- Purpose: the magnetic return path behind one row of eight magnets on a servo rotor. Two rows sit end to end, and one design should serve both.
- Shaft: 15.96 mm seat; a 3 mm wide key stands up to 9.2 mm from the axis.
- Magnets: arcs 19.5 mm long, each spanning 40°, with an inner radius of 12.1 mm, glued on. They need even spacing while the glue sets.
- The two rows must end up 7.5° apart, to cancel cogging, with the key in line through both.
- Torque: 1.9 N m a row at peak. A band over the magnets takes their centrifugal pull.
- Hot running, to about 105 °C.
- 100,000 a year.

The iron has to carry flux, space the magnets and index them to the key. The section is the same from end to end, which suits pressing and sintering: ribs and keyway come from the die, and only the bore is reamed. Sintered steel is brittle in tension, so I bond it on a 16 mm bore with 0.04 mm of play, and let the key carry the torque.

The core is 24 mm across and 19.5 mm long, which leaves 0.1 mm for glue under the magnets. Eight ribs, 0.9 mm wide and 0.6 mm high, stand in gaps of just over 1 mm between them.

The ribs are not symmetrical about the keyway. The nearest magnet is centred 3.75° to one side of it. Turn the second core over and its magnets sit 3.75° to the other side, so one die gives the whole 7.5°. The keyway leaves about 2.5 mm of wall above it. Both mouths of the bore are relieved.

CAD program (CadQuery, mm):

```python
"""Rotor core. One row's back iron; low ribs space the magnets. They stand off the keyway by half the rows' offset, and the second core is turned over."""

import cadquery as cq

LEAD_IN = 0.3
LAMINATION_T, LAMINATIONS, END_LAMINATIONS = 0.5, 70, 4  # the stator's sheets, with END_LAMINATIONS more at each end; the two cores together are as long as their stack
STACK_L = LAMINATION_T * (LAMINATIONS + 2 * END_LAMINATIONS)
POLES, ROW_OFFSET = 8, 7.5
CORE_D = 24
CORE_BORE_D = 16
CORE_L = STACK_L / 2
CORE_RIB_W, CORE_RIB_H = 0.9, 0.6
HUB_KEY_W = 3
HUB_KEYWAY_DEPTH = 1.8


def turned(profile):
    """The solid of a closed (radius, z) profile about z."""
    return cq.Workplane("XZ").polyline(profile).close().revolve(360, (0, 0), (0, 1))


def bored(profile):
    """The room inside an open (radius, z) profile."""
    return turned([(0, profile[0][1]), *profile, (0, profile[-1][1])])


def keyway(seat_d):
    length = seat_d / 2 - HUB_KEYWAY_DEPTH + HUB_KEY_W + 0.2
    return cq.Workplane("XY").box(length, HUB_KEY_W + 0.05, CORE_L, centered=(False, True, False))


def core_ribs():
    rib = (
        cq.Workplane("XY")
        .box(2 * CORE_RIB_H, CORE_RIB_W, CORE_L, centered=(True, True, False))
        .edges("|Z")
        .fillet(0.3)
        .val()
    )
    return (
        cq.Workplane("XY")
        .polarArray(CORE_D / 2, 180 / POLES - ROW_OFFSET / 2, 360, POLES)
        .eachpoint(lambda loc: rib.moved(loc))
    )


r = CORE_BORE_D / 2
mouth = [(r + 0.7, 0), (r + 0.2, LEAD_IN), (r, LEAD_IN)]
core = (
    cq.Workplane("XY")
    .circle(CORE_D / 2)
    .extrude(CORE_L)
    .union(core_ribs())
    .cut(bored([*mouth, *[(x, CORE_L - z) for x, z in mouth[::-1]]]))
    .cut(keyway(CORE_BORE_D))
)

result = core
```
